- Carries one rotor of a folding drone, with its leads inside: a bundle 9.6 mm thick. 1,600 a year, eight an aircraft.
- Datum: x outward from the aircraft's centre, on the root socket's axis; z up.
- Root socket: bore 30.1, from its floor at x = 272 to its mouth at 305. A 3 mm dowel enters at x = 288, from 45° below the horizontal on the +y side.
- Motor pod: bore 30.1 on an axis at z = 45, from x = 545 to its floor at 597. One M2.5 screw from below sets the pod's lean: at x = 582 for 3.5° one way, at 591 for 3.5° the other.
- Folded, the boom crosses a neighbouring arm between x = 415 and 457. What lies under it there reaches up to z = 29 near x = 436, and to z = 24 elsewhere.
- Thrust: 41 N upward at x = 632.

Both bores fix the outside at 30 mm. Thrust bends the tube most at the socket's mouth: 41 N × 327 mm = 13.4 N m. With a 0.8 mm wall the section modulus is 522 mm³, so that makes 26 MPa, and the rotor rises 0.9 mm. 6061-T6 is ample, and it can be bent soft on a mandrel, then solution-treated, quenched and aged to T6. Ageing alone would leave it soft.

The 45 mm rise has to be complete before x = 436. Two bends of 32° at 65 mm radius do it from x = 316 to 425. The tube's underside is then at z = 30 and clears the highest point by 1 mm. At 45° the straight between the bends would shrink from 48 to 10 mm, too short for the bender to clamp.

Bending scatters the length, so both ends stop 1 mm short of the floors, and the keys alone place the tube. Their holes, one for the dowel and two for the pod, are drilled in one jig that holds the boom by its bends.

The part in build123d (millimetres):

```python
"""Boom."""

import math
from build123d import *

ARM_TIP = 268
SOCKET_FLOOR = 4
SOCKET_KEY_X = 20
SOCKET_KEY_R = 13
ROTOR_R, BOOM_RISE, CANT = 632, 45, 3.5
BOOM_D, BOOM_WALL, BEND_R, BEND_START = 30, 0.8, 65, 316
BEND_ANGLE = 32  # leaves the bender a straight to clamp between the bends
BOOM_KEY_HOLES = (3.05, 2.55)
POD_FLOOR, BOOM_END_PLAY = -35, 1  # the keys alone place the tube, whose ends stand clear of the floors of socket and pod
BOOM_START, BOOM_END = ARM_TIP + SOCKET_FLOOR + BOOM_END_PLAY, ROTOR_R + POD_FLOOR - BOOM_END_PLAY
POD_KEYS = {-CANT: -50, CANT: -41}
X = Vector(1, 0, 0)
Z = Vector(0, 0, 1)
BASE = (Align.CENTER, Align.CENTER, Align.MIN)
CUT = Mode.SUBTRACT


def rods(points, way, d, length, mode=Mode.ADD):
    with Locations(*[Plane(origin=p, z_dir=way) for p in points]):
        Cylinder(d / 2, length, align=BASE, mode=mode)


def holes(points, way, d, depth):
    rods(points, way, d, depth, CUT)


KEY_WAY = Vector(0, 1, -1).normalized()
SOCKET_KEY = X * SOCKET_KEY_X + KEY_WAY * SOCKET_KEY_R
BEND_LEG = BEND_R * math.tan(math.radians(BEND_ANGLE / 2))
BOOM_KNEES = [(BEND_START + BEND_LEG, 0), (BEND_START + BEND_LEG + BOOM_RISE / math.tan(math.radians(BEND_ANGLE)), BOOM_RISE)]

with BuildPart() as boom:
    with BuildLine(Plane.XZ):
        FilletPolyline((BOOM_START, 0), *BOOM_KNEES, (BOOM_END, BOOM_RISE), radius=BEND_R)
    with BuildSketch(Plane.YZ.offset(BOOM_START)):
        Circle(BOOM_D / 2)
        Circle(BOOM_D / 2 - BOOM_WALL, mode=CUT)
    sweep()
    holes([X * ARM_TIP + SOCKET_KEY], KEY_WAY, BOOM_KEY_HOLES[0], 4)
    for cant, x in POD_KEYS.items():
        holes([(ROTOR_R + x, 0, BOOM_RISE)], -Z.rotate(Axis.X, cant), BOOM_KEY_HOLES[1], BOOM_D)

result = boom.part
```
